Please design the long front wall of a naturally cooled transformer box, 280 mm long outside. Heights are from the wall's lower edge, lengths from its middle.

The end walls have laps that lie against its inner face over the last 14 mm at each end, from 19 to 262 mm high; they are spot-welded there. The floor's 18 mm rim lies inside the bottom edge and is fixed at ±100 mm, 11.5 mm up. The lid does not rest on this wall: its underside is at 271 mm. The lid's skirt hangs 9.8 mm in front, down to 243.2 mm.

Let in at least 2,200 mm² of air lower down, sheltered from slanting spray, and let out at least 1,700 mm² behind the skirt. Nothing may pass a 12.5 mm ball. Hands push on it, and a lift by the lid puts up to 125 N through it. We build 1,000 a year.

At this volume I punch the wall on a turret from 1.2 mm DC01 and bend it. It is spot-welded to the end walls while bare, and the welded shell is then powder coated. One forming tool makes every louvre.

Seven louvres, 85 mm long and 6 mm proud, open downwards so that their hoods shed spray. Each has about 370 mm² of opening, 2,600 mm² together, and the gap is only 4.8 mm.

The outlets are 13 slots of 10 × 15 mm, 1,950 mm² in all. They span 243.5 to 258.5 mm, just behind the skirt, and the outer ones end at 125 mm, clear of the laps that begin at 126 mm.

The wall is 265 mm high, 6 mm below the lid. A 12 mm flange turned inwards stiffens the top edge above the slots. It is 268 mm long, so it stops short of the end walls. Two 3.3 mm holes take blind rivets into the floor's rim; in a lift each rivet carries 63 N at most.

The model, in CadQuery:

```python
"""Front wall."""

import cadquery as cq

THIN = 1.2
RELIEF = 2.5 * THIN  # corner notches end this far from the outer face
FOOT_X = 100
BOX_L = 280
WALL_H = 265
RIM_L, RIM_W = 268, 12
LOUVRE_L, LOUVRE_W, LOUVRE_H, LOUVRE_PITCH, LOUVRE_Z = 85, 17, 6, 24, 29
FRONT_LOUVRES = 7
SLOT_W, SLOT_H, SLOT_PITCH, SLOT_DROP = 10, 15, 20, 14  # the slots end clear of the brake's die
LONG_SLOTS = 13
RIVET_Z = 11.5
RIVET_HOLE = 3.3  # the floor is drilled through the walls' holes, so that the two line up
FRONT_HOLES = [(x, RIVET_Z) for x in (-FOOT_X, FOOT_X)]


def long_blank():
    rimmed = (
        cq.Workplane("YZ")
        .lineTo(0, WALL_H - 2 * THIN)
        .tangentArcPoint((-2 * THIN, 2 * THIN))
        .lineTo(-RIM_W, WALL_H)
        .lineTo(-RIM_W, WALL_H - THIN)
        .lineTo(-2 * THIN, WALL_H - THIN)
        .tangentArcPoint((THIN, -THIN))
        .lineTo(-THIN, 0)
        .close()
        .extrude(RIM_L / 2, both=True)
    )
    wall = (
        cq.Workplane("XY")
        .box(BOX_L, THIN, WALL_H - RELIEF, centered=(True, False, False))
        .translate((0, -THIN, 0))
    )
    return rimmed.union(wall)


blank = long_blank()

slots = (
    cq.Workplane("XZ", origin=(0, 0, WALL_H - SLOT_DROP))
    .rarray(SLOT_PITCH, 1, LONG_SLOTS, 1)
    .rect(SLOT_W, SLOT_H)
    .extrude(THIN)
)
holes = cq.Workplane("XZ").pushPoints(FRONT_HOLES).circle(RIVET_HOLE / 2).extrude(THIN)

louvres = (
    cq.Workplane("XY")
    .pushPoints([(0, 0, LOUVRE_Z + i * LOUVRE_PITCH) for i in range(FRONT_LOUVRES)])
    .wedge(LOUVRE_L, LOUVRE_H, LOUVRE_W, LOUVRE_H, 0, LOUVRE_L - LOUVRE_H, 0,
           centered=(True, False, False))
)

result = (
    blank.cut(slots)
    .cut(holes)
    .union(louvres)
    .cut(louvres.translate((0, -THIN, 0)))
)
```
